Hot gas at up to 450 °C enters a square nozzle from two rings of jets above and must reach the soldered part below evenly; this part spreads it, 60 mm above the nozzle's mouth. The nozzle is 128 square inside, with 1 mm corner radii; it is folded from 1 mm sheet in two halves, which are closed round this part and then welded. On its axis runs a 12 mm tube with a 20 mm suction cup, which stays in the machine when the nozzle is changed: the nozzle first slides 6 sideways with only the tube at this level, then returns to the middle and drops past the cup. Yearly need: 25.

A perforated plate makes the jets spread before they pass. I cut it by laser from 1 mm 304, 128 mm square, and weld it to the nozzle's walls. Its corners are rounded to 4 so that they clear the folds.

The middle hole is set by the nozzle change. With the tube 6 off centre, it must be at least 12 + 2 x 6 = 24 across. I make it 26, which leaves 1 at the tube and 3 all round the cup.

Around it are 24 holes of 10 mm on a 24 mm grid. With the gap round the tube they open about 2,300 of 16,384 mm², or 14 %, so the gas backs up slightly and spreads to all the holes. The 14 mm webs between the small holes keep the thin sheet flat enough to weld. How even the heat really is must be measured.

The part in build123d (millimetres):

```python
"""Nozzle baffle."""

from build123d import *

UP = (0, 0, 1)
BACK = (0, 1, 0)
RIGHT = (1, 0, 0)
CUT = Mode.SUBTRACT
NOZZLE = 130
NOZZLE_T = 1


def grid(xs, ys, zs):
    """Every combination of the given coordinates; each is a number or several."""
    xs, ys, zs = ([v] if isinstance(v, (int, float)) else v for v in (xs, ys, zs))
    return [(x, y, z) for x in xs for y in ys for z in zs]


def both(size):
    return (-size, size)


def rod(starts, way, d, length, mode=Mode.ADD):
    """A cylinder from each of the points along the way."""
    with Locations(*(Plane(start, z_dir=way) for start in (starts if isinstance(starts, list) else [starts]))):
        Cylinder(d / 2, length, align=(Align.CENTER, Align.CENTER, Align.MIN), mode=mode)


def bore(starts, way, d, depth):
    rod(starts, way, d, depth, CUT)


def outline(corners):
    """A sketch through corners (u, v), or (u, v, radius)."""
    with BuildSketch() as sketch:
        with BuildLine():
            Polyline(*(corner[:2] for corner in corners), close=True)
        make_face()
        for u, v, *radius in corners:
            if radius:
                fillet(sketch.vertices().sort_by_distance((u, v, 0))[0], radius[0])
    return sketch.sketch


def rounded(u, v, radius):
    return [(u[0], v[0], radius), (u[1], v[0], radius), (u[1], v[1], radius), (u[0], v[1], radius)]


def push(axis, sketch, span, mode=Mode.ADD):
    """Extrudes a sketch along an axis over a span. The sketch is drawn in (y, z) for X, (x, z) for Y and (x, y) for Z."""
    low, high = sorted(span)
    plane, way = {"X": (Plane.YZ.offset(low), RIGHT), "Y": (Plane.XZ.offset(-low), BACK), "Z": (Plane.XY.offset(low), UP)}[axis]
    extrude(plane * sketch, high - low, dir=way, mode=mode)


def prism(axis, corners, span, mode=Mode.ADD):
    push(axis, outline(corners), span, mode)


inside = both(NOZZLE / 2 - NOZZLE_T)
with BuildPart() as baffle:
    prism("Z", rounded(inside, inside, 4), (0, NOZZLE_T))
    bore([p for p in grid(range(-48, 49, 24), range(-48, 49, 24), 0) if p != (0, 0, 0)], UP, 10, NOZZLE_T)
    bore((0, 0, 0), UP, 26, NOZZLE_T)

result = baffle.part
```
